Above a brake shoe and its wedge, something has to seat the brake spring and keep the shoe from rising. Heights count from a milled seat in the block, y from the rail's centreline: the seat lies in a recess 31 mm wide that ends at y 26.6 in corners of 3.2 mm radius, a motor closes it 4 mm up, and the motor's winding needs everything inside y 12.8. The spring, 12.6 mm across, stands at y 19.4 and must end at +2.4; it pushes up with 363 N. The shoe's top lies at -13, 23 mm wide from y 13.4 to 19, in a pocket 24.6 mm wide, with the wedge's 13 mm bore in its middle; M3 threads wait at x ±10, y 22.6. Make 800 a year.

Two jobs at different depths fit one milled piece of 6061: a plate with two legs. The plate is 3.9 mm thick, just under the motor. A slot 13.4 mm wide across its underside lets the spring in as far as +2.4 and leaves a 1.5 mm roof. Over that span 363 N bend the roof with about 120 MPa, less than half of the alloy's yield.

The same slot splits the block below into two legs, each 4.8 mm wide, which pass the spring on both sides. They reach down 12.85 mm and stop 0.15 mm above the shoe, so it can slide but not climb with the wedge.

The spring pushes in front of the screws and tips the cap about its back edge. Each screw then carries 363 × 7.1 / 3.9 / 2 = 330 N, which an M3 holds easily. The heads are countersunk, because the motor lies right above.

CAD program (build123d, mm):

```python
"""Brake cap. Seats the brake spring and holds the shoe down; its seat is z = 0, the rail's axis y = 0."""

import math
from build123d import *

CARRIAGE_H = 38.5
AXIS_Z = 19  # the middle of the rail's grooves
LEAD_IN = 0.3  # chamfer of bores and seats
CLEAR = {2: 2.2, 2.5: 2.7, 3: 3.4, 4: 4.5}
COUNTERSINK = 2.24  # ISO 10642, in diameters
SHOE_H = 5
SHOE_HEADROOM = 0.15
SHOE_W = 23
SHOE_FORK_W = 13.4
SHOE_FRONT, SHOE_BACK = 13.4, 19
WEAR_GAP = 0.9  # the wedge can sink so much further as the shoe wears
WEDGE_Y = 19.4
WEDGE_TOP = AXIS_Z + SHOE_H / 2 + WEAR_GAP + 0.1  # the spring stays above the shoe, however far the wedge follows
CAP_W, CAP_FRONT, CAP_BACK, CAP_SEAT, CAP_R, CAP_PLAY = 31, 13, 26.6, 34.5, 3.2, 0.1
CAP_SCREW_X = 10
CAP_SCREW_Y = 22.6
BRAKE_SPRING = dict(wire=2.25, outer=12.6, active_coils=3.5, free_length=18.9, fitted_length=14.4)
DOWN = (Align.CENTER, Align.CENTER, Align.MAX)


def turned(*points):
    """A solid of revolution about Z through (radius, z) points."""
    with BuildPart() as body:
        with BuildSketch(Plane.XZ):
            Polygon(*points, align=None)
        revolve(axis=Axis.Z)
    return body.part


def hole(*steps, point=False, lead=LEAD_IN):
    """The room of a stepped hole, down from z = 0: (diameter, depth) for each step, with a lead-in and perhaps a drill point."""
    points, top = [(0, 0), (steps[0][0] / 2 + lead, 0)], lead
    for d, depth in steps:
        points += [(d / 2, -top), (d / 2, -depth)]
        top = depth
    points.append((0, -top - point * d / 2 / math.tan(math.radians(59))))
    return turned(*dict.fromkeys(points))


def countersunk(d, depth):
    """A clearance hole for an ISO 10642 screw."""
    return hole((CLEAR[d], depth), lead=(COUNTERSINK * d - CLEAR[d]) / 2)


def sink(tool, normal, *places):
    """Cuts a hole at each place on a face whose outward normal is given."""
    with Locations(*[Plane(place, z_dir=normal) for place in places]):
        add(tool, mode=Mode.SUBTRACT)


def panel(x0, x1, y0, y1, r=0):
    """A rectangle between its edges, for the open sketch."""
    with Locations(((x0 + x1) / 2, (y0 + y1) / 2)):
        RectangleRounded(abs(x1 - x0), abs(y1 - y0), r) if r else Rectangle(abs(x1 - x0), abs(y1 - y0))


PZ = (0, 0, 1)
CAP_T = CARRIAGE_H - CAP_SEAT - CAP_PLAY
CAP_LEG_H = CAP_SEAT - AXIS_Z - SHOE_H / 2 - SHOE_HEADROOM
CAP_ROOF = WEDGE_TOP + BRAKE_SPRING["fitted_length"] - CAP_SEAT


def cap_outline():
    with BuildSketch() as cap:
        panel(CAP_PLAY - CAP_W / 2, CAP_W / 2 - CAP_PLAY, CAP_FRONT, CAP_BACK - CAP_PLAY)
        fillet(cap.vertices().group_by(Axis.Y)[-1], CAP_R)
    return cap.sketch


with BuildPart() as cap:
    extrude(cap_outline(), CAP_T, dir=PZ)
    with BuildSketch():
        panel(-SHOE_W / 2, SHOE_W / 2, SHOE_FRONT, SHOE_BACK)
    extrude(amount=-CAP_LEG_H)
    with Locations((0, WEDGE_Y, CAP_ROOF)):
        Box(SHOE_FORK_W, 2 * CAP_BACK, 2 * CAP_LEG_H, align=DOWN, mode=Mode.SUBTRACT)
    sink(countersunk(3, CAP_T), PZ, (-CAP_SCREW_X, CAP_SCREW_Y, CAP_T), (CAP_SCREW_X, CAP_SCREW_Y, CAP_T))

result = cap.part
```
